- This lever pushes the right half of a robot's bumper forward, and works a switch when the bumper is knocked back. 100,000 a year.
- Datum: its pivot axis, at the post's shoulder; x forward, y to the robot's right, z up.
- Post: 6.0 mm across at the shoulder, tapering to 5.9 at z 7.8, where a washer closes it.
- Bumper pad: a flat face at x 6.0, from y 22 to 34.5. A knock moves it back by 3.5.
- Coil spring: 5.5 outside, 4.7 inside, 19 long when free, 0.21 N/mm. It stands on a seat at x −14.7, y 20, z 3.75 and pushes forward.
- Switch lever: 2.1 to 5.3 high in z. At y 12.5 its front lies at x −3.4, and it has to be pushed back by about 1.6.
- Dry, dusty, no grease.

Three contacts shape this arm. Its nose meets the pad 27 mm from the pivot. At 12.5 mm, a nub moves 3.5 × 12.5 / 27 = 1.6 mm, which is the switch's stroke. At 20 mm, a tapered peg holds the spring's end, 3.6 mm across at its foot so that it enters the 4.7 bore easily.

The spring gives 1.2 N at rest and 1.7 N when knocked. The bar is 2.4 by 7.5 mm and sees little over 1 MPa, so wear matters more than strength. Acetal slides on the post and the pad without grease.

The 7.5 mm height leaves 0.3 under the washer. The bore tapers with the post and keeps about 0.12 mm of play a side along its length. Nose and nub are round, because both roll and slide as the arm turns. The mould parts at mid-height, and the outline drafts 0.5° both ways.

The part in CadQuery (millimetres):

```python
"""Right bumper arm. Here y points to the robot's left, against the brief's datum: nose, peg and nub lie at negative y."""

import math
import cadquery as cq

FINE_DRAFT = 0.5
GUIDE_D = 6
ARM_PIVOT = (113, 27)
ARM_REACH = 27
ARM_HEIGHT = 7.5
ARM_THICK = 2.4
PAD_X = 119
ARM_SPRING_Y = 47
ARM_NUB = (-2, 12.5)


def tan(degrees):
    return math.tan(math.radians(degrees))


def make_left_bumper_arm():
    """Pivots on z. Its nose pushes the bumper out, its peg takes the spring and its nub works the switch."""
    nose = (PAD_X - ARM_PIVOT[0] - 1.5, ARM_REACH)
    length = ARM_REACH + 1.5
    middle = ARM_HEIGHT / 2
    half = (
        cq.Workplane("XY", origin=(0, 0, middle))
        .circle(GUIDE_D / 2 + 1.8)
        .extrude(middle, taper=FINE_DRAFT)
        .moveTo(0, length / 2)
        .rect(ARM_THICK, length)
        .extrude(middle, taper=FINE_DRAFT)
        .moveTo(nose[0] / 2 + 0.25, ARM_REACH)
        .slot2D(nose[0] - 0.5 + 3, 3)
        .extrude(middle, taper=FINE_DRAFT)
        .moveTo(ARM_NUB[0] / 2 - 0.25, ARM_NUB[1])
        .slot2D(-ARM_NUB[0] - 0.5 + 2.8, 2.8)
        .extrude(middle, taper=FINE_DRAFT)
    )
    peg = cq.Solid.makeCone(
        2, 1.4, 4, cq.Vector(0, ARM_SPRING_Y - ARM_PIVOT[1], middle), cq.Vector(-1, 0, 0)
    )
    hole_r = (GUIDE_D + 0.15) / 2
    hole = cq.Solid.makeCone(hole_r + ARM_HEIGHT * tan(FINE_DRAFT), hole_r, ARM_HEIGHT)
    return (
        half.union(half.mirror("XY", (0, 0, middle)))
        .union(cq.Workplane(obj=peg))
        .cut(cq.Workplane(obj=hole))
    )


part = make_left_bumper_arm()

result = part.mirror("XZ")
```
